- Supports two removable lids and an antenna in the top of a drone's pod.
- It lies under the deck, which is 1.8 mm thick; the lids are 2 mm thick and must end flush with the deck's outside.
- The deck is flat round the lids, but at the front lid's two front corners it curves down by about 0.5 mm.
- Under the deck, a cross frame ends at y = −346, and two lengthwise boards have their inner faces at x = ±103.
- Datum: centre line, y aft from the wing's leading edge.
- The front lid covers y = −322 to 95 and narrows from 184 to 172 mm. The rear one runs on to y = 292, where it is 168 mm wide.
- The rear lid has six M2.5 screws: x = ±81 at y = 109 and 195, and x = ±55 at y = 287.5.
- The antenna is at y = −325: two M3 screws at x = ±16, cable in the middle.
- Two latch blocks hang from the front lid at x = ±63, y = −305, and reach 15 mm to each side, 6 mm forward and 18 mm aft. Their bolts run forward to y = −321 and hook under this part.
- Two ribs also hang from the front lid, with their outer faces at x = ±75.
- A fuel tank 146 mm wide and 330 mm long must lift out between its sides.
- Suction on the lids: about 1 kPa. 100 pieces a year.

What's needed is a flat frame that sits under the edge of the deck and reaches inward beneath the lids. I cut it from 3 mm birch plywood and bond it to the deck. With the glue line, its top lies 1.9 mm below the deck's surface, so a 2 mm lid ends within 0.1 mm of flush. The front lid's two front corners miss that: the deck curves down there, and the lid stands about 0.6 mm proud. Sand those corners down to the deck before the lid is painted; 1.4 mm is left. The board's own front corners are cut back to clear the curve.

The inner width is set by the tank: 152 mm gives it 3 mm on each side, and clears the front lid's ribs by 1 mm. The rear lid then still rests on 8 to 10 mm along its sides and 10 mm at its rear edge. The front lid laps 6 mm at its front, where its latch bolts reach 5 mm under the board.

In the middle of the front the board reaches back to y = −293, so the antenna's two screws clamp through solid wood. Notches at both front corners clear the latch blocks.

The six holes for the rear lid are 3 mm. Their threads sit in small metal plates below, since M2.5 would soon strip in plywood. The plates are 11 mm wide, so those at the sides stand 0.5 mm into the opening and leave the tank 2.5 mm there.

CAD program (build123d, mm):

```python
"""Deck ledge. Under the deck: it carries the front lid (COVER), the rear lid (WINDOW) and the antenna (PUCK)."""

from build123d import *

SEAM_Y = -350  # the deck's front edge
COVER_Y = (-322, 95)
WINDOW_Y = 292
PUCK_Y = -325
PUCK_HOLES = [((0, PUCK_Y), 8), ((-16, PUCK_Y), 3.4), ((16, PUCK_Y), 3.4)]


def plate(sketch, thickness, plane=Plane.XY):
    """A flat piece, standing on its plane."""
    with BuildPart() as part:
        with BuildSketch(plane):
            add(sketch)
        extrude(amount=thickness)
    return part.part


def holes(points, d):
    """Round holes in the sketch that is being drawn."""
    return [Face(Wire.make_circle(d / 2, Plane((x, y, 0)))) for x, y in points]


def notch(x0, x1, y0, y1):
    return Face(Wire.make_polygon([(x0, y0), (x1, y0), (x1, y1), (x0, y1)] if (x1 - x0) * (y1 - y0) > 0 else [(x0, y0), (x0, y1), (x1, y1), (x1, y0)]))


LEDGE_T = 3
LEDGE_LIP = 76
PANEL_SCREWS = [(k * x, y) for k in (-1, 1) for x, y in ((81, COVER_Y[1] + 14), (81, 195), (55, WINDOW_Y - 4.5))]  # of the rear lid
LATCH_X = 63
LATCH_Y = (-366.5, -305)  # only the second counts here: the front lid's latches
PAD_HALF = 15
PAD_Y = (-18, 6)

front, rear, lip = SEAM_Y + 5, WINDOW_Y + 14, COVER_Y[0] + 6
with BuildSketch() as ledge:
    Polygon((0, front), (74, front), (78, lip - 8), (88, lip + 10), (101, -240), (101, rear), (0, rear), align=None)
    Polygon((0, PUCK_Y + 32), (38, PUCK_Y + 32), (38, lip), (LEDGE_LIP, lip), (LEDGE_LIP, WINDOW_Y - 10), (0, WINDOW_Y - 10), align=None, mode=Mode.SUBTRACT)
    add(notch(LATCH_X, LATCH_X + PAD_HALF + 0.6, LATCH_Y[1] - PAD_Y[1] - 0.6, LATCH_Y[1] - PAD_Y[0] + 1), mode=Mode.SUBTRACT)
    mirror(about=Plane.YZ)
    add([h for at, d in PUCK_HOLES for h in holes([at], d)] + holes(PANEL_SCREWS, 3), mode=Mode.SUBTRACT)

result = plate(ledge.sketch, LEDGE_T)
```
